Two of these go on every propane hose, so we need 200,000 a year, cheaply. Each clamps the hose on a brass tail and must not let go at a 900 N pull.

From the tail's shoulder (datum): a groove, 6.4 mm in diameter, to 3.15 mm; a 7.2 mm collar to 4 mm; then 7.2 mm barbs, ending at 23 mm. The hose is 13 mm outside with a 6.4 mm bore, and swells to 13.4 mm as it goes over the barbs. Its wall should be squeezed by 15 to 35% there.

At one end of the hose, the part also keeps a spinning hand nut from sliding off. The nut's hub has a 13.1 mm bore and ends 0.2 mm before the datum. Allow it 0.1 to 1 mm of end play. Expect road spray.

At 200,000 a year, a cup drawn from 0.8 mm steel sheet wastes far less than one turned from bar. DC01 draws and crimps well, and zinc plating covers the road spray.

The cup is 15.4 mm across, so its 13.8 mm bore slips over the swollen hose. A neck in its floor, 7.4 mm inside, passes the barbs and is then closed to 6.4 mm in the groove. At 2.6 mm long it has 0.55 mm to spare. Under a pull it lands on the collar, so the hose does not hang on friction with the barbs alone.

The sleeve is crimped to a 12.3 mm bore. Over the last three barbs, that leaves 2.55 mm for a 3.3 mm wall, a 23% squeeze; the first, under the sleeve's taper, gets only about 9%. Eight ridges rise between the dies. At 25 mm, the ferrule covers the whole tail.

The floor's corner radius of 2.6 mm suits drawing. The nut's bore meets it 0.45 mm behind the datum, which makes 0.65 mm of end play.

CAD program (FreeCAD, mm):

```python
"""Ferrule. The ferrule as crimped, with the ridges that rise between the dies."""

import math

import FreeCAD as App
import Part
from FreeCAD import Vector

TAIL_ROOT_D = 6.4
FERRULE_L, BAND_D, BAND_R, BAND_L, CRIMP_FROM = 25, 15.4, 2.6, 4.5, 7.5
CRIMP_D = 14
RIDGES, RIDGE_R, RIDGE_H = 8, 0.9, 0.3
FERRULE_T, CRIMP_BORE = 0.8, 12.3
NECK_BORE, NECK_L, NECK_R = 7.4, 2.6, 0.4


def make_profile(points, corners):
    """Closed face in the XZ plane, rounded at the given corners; the last point stays sharp."""
    vectors = [Vector(x, 0, z) for x, z in points]
    edges = []
    last = vectors[-1]
    for i, point in enumerate(points):
        here = vectors[i]
        if point in corners:
            radius = corners[point]
            back = (vectors[i - 1] - here).normalize()
            ahead = (vectors[i + 1] - here).normalize()
            half = back.getAngle(ahead) / 2
            reach = radius / math.tan(half)
            start, end = here + back * reach, here + ahead * reach
            middle = here + (back + ahead).normalize() * (radius / math.sin(half) - radius)
            edges.append(Part.LineSegment(last, start).toShape())
            edges.append(Part.Arc(start, middle, end).toShape())
            last = end
        else:
            edges.append(Part.LineSegment(last, here).toShape())
            last = here
    return Part.Face(Part.Wire(edges))


def make_cup(length, sleeve_d, sleeve_bore, neck_bore):
    """Floor, neck, band and sleeve of a ferrule, open or closed."""
    lean = (NECK_BORE - neck_bore) / 2 / NECK_L
    root = NECK_BORE / 2 + FERRULE_T * (1 - lean)
    outside = [(neck_bore / 2, NECK_L), (NECK_BORE / 2, 0), (BAND_D / 2, 0), (BAND_D / 2, BAND_L), (sleeve_d / 2, CRIMP_FROM), (sleeve_d / 2, length)]
    inside = [(neck_bore / 2 + FERRULE_T, NECK_L), (root, FERRULE_T), (BAND_D / 2 - FERRULE_T, FERRULE_T), (BAND_D / 2 - FERRULE_T, BAND_L),
              (sleeve_bore / 2, CRIMP_FROM), (sleeve_bore / 2, length)]
    corners = {outside[1]: NECK_R + FERRULE_T, inside[1]: NECK_R, outside[2]: BAND_R, inside[2]: BAND_R - FERRULE_T}
    if sleeve_d < BAND_D:
        corners.update({corner: BAND_R for corner in outside[3:5] + inside[3:5]})

    wall = make_profile([*outside, *reversed(inside)], corners)
    return wall.revolve(Vector(0, 0, 0), Vector(0, 0, 1), 360)


cup = make_cup(FERRULE_L, CRIMP_D, CRIMP_BORE, TAIL_ROOT_D)
ridge = Part.makeCylinder(RIDGE_R, FERRULE_L - BAND_L, Vector(RIDGE_R - RIDGE_H - CRIMP_D / 2, 0, BAND_L))
ridge = ridge.cut(Part.makeCylinder(BAND_D / 2 - FERRULE_T, FERRULE_L + 1))
ridges = [ridge.rotated(Vector(0, 0, 0), Vector(0, 0, 1), 360 / RIDGES * i) for i in range(RIDGES)]

result = cup.multiFuse(ridges).removeSplitter()
Part.show(result)
```
